A floor-standing electrical cabinet in a greenhouse needs a surface for its door and foam seal to shut on. Two are needed per machine, 120 a year.

Datum: middle of the cabinet's front bay, at its lower edge.
- The bay, framed by 50 mm steel tubes, is 490 mm wide and 413.8 mm high.
- The shut door covers x = ±242, z = 3 to 365. Its 12 mm deep rims stop on this surface.
- The foam is 12 mm wide, with its outer edge 4 mm inside the door's outline. All of it must land on the surface.
- A fixed strip closes the bay above the door. Its M5 studs come through at x = ±190, z = 390.
- An equipment plate, 440 x 290 mm and centred at z = 170, goes in through the door opening.
- Dust and splashes must stay out.

The foam decides the border. From the bay's edge there are 3 mm to the door, 4 mm to the foam and 12 mm of foam, 19 mm in all. At the sides and bottom the opening starts 20 mm from the bay's edge, so the sheet carries the foam with 1 mm to spare.

That leaves an opening 450 mm wide and 328 mm high. The 440 mm equipment plate passes with 5 mm on each side. Above the opening the sheet continues as a 65 mm band, which carries the top run of foam and closes the space behind the fixed strip. Two 5.5 mm holes take the strip's studs. They leave 0.25 mm open all round each stud, where splashes could pass, so I close it with a bead of sealant under each nut.

I laser cut the frame in one piece from 1.52 mm DC01. With no joints at the corners, the foam lies on one flat face. The frame is welded between the posts, and its seams are sealed before powder coating, so that water can't pass round its outer edge.

A frame exactly as large as the bay would have no play to go in between the welded tubes. I make its outline 0.5 mm smaller on every side, 489 x 412.8 mm. All of the foam still lands on the sheet, and the sealed seam fills the gap.

The part in CadQuery (millimetres):

```python
"""Rebate."""

import cadquery as cq

NEAR, FAR = -1, 1
SIDES = (NEAR, FAR)
PANEL = 1.21
SKIN = 1.52
CLEAR = {3: 3.4, 4: 4.5, 5: 5.5, 6: 6.6, 8: 9, 10: 11}
CAB_L = 590
CAB_Z = 80
CAB_TOP = 595
TUBE = 50
POST_H = CAB_TOP - PANEL - CAB_Z
BAY_L = CAB_L - 2 * TUBE
BAY_H = POST_H - 2 * TUBE
BAY_Z = CAB_Z + TUBE
DOOR_GAP = 3
REBATE = 20  # from the bay's edge to the opening
WELD_GAP = 0.5  # play on every side, to go in between the welded tubes
DOOR_TOPS = {"seeder": BAY_Z + BAY_H - DOOR_GAP, "feeder": 495}  # the door's top edge over the floor, for two kinds of cabinet; this frame is the "feeder" one
HEADER_X, HEADER_Z = 190, 520


def side_view(y):
    """Sketches in x and z at that y; it extrudes toward -y."""
    return cq.Workplane("XZ", origin=(0, y, 0))


def slab(width, zs, r):
    """A sheet of the skin's thickness, centred in x, its corners rounded."""
    return (
        side_view(SKIN)
        .center(0, (zs[0] + zs[1]) / 2)
        .rect(width, zs[1] - zs[0])
        .extrude(SKIN)
        .edges("|Y")
        .fillet(r)
    )


def make_rebate(kind):
    """The frame that the door and its seal shut on. z = 0 is the floor, 130 under the bay's lower edge; the face toward the door is y = 0."""
    frame = slab(BAY_L - 2 * WELD_GAP, (BAY_Z + WELD_GAP, BAY_Z + BAY_H - WELD_GAP), 2)
    opening = slab(BAY_L - 2 * REBATE, (BAY_Z + REBATE, DOOR_TOPS[kind] + DOOR_GAP - REBATE), 3)
    part = frame.cut(opening)
    if kind == "feeder":
        holes = (
            side_view(SKIN)
            .pushPoints([(s * HEADER_X, HEADER_Z) for s in SIDES])
            .circle(CLEAR[5] / 2)
            .extrude(SKIN)
        )
        part = part.cut(holes)  # sealed under the studs' nuts
    return part


result = make_rebate("feeder")
```
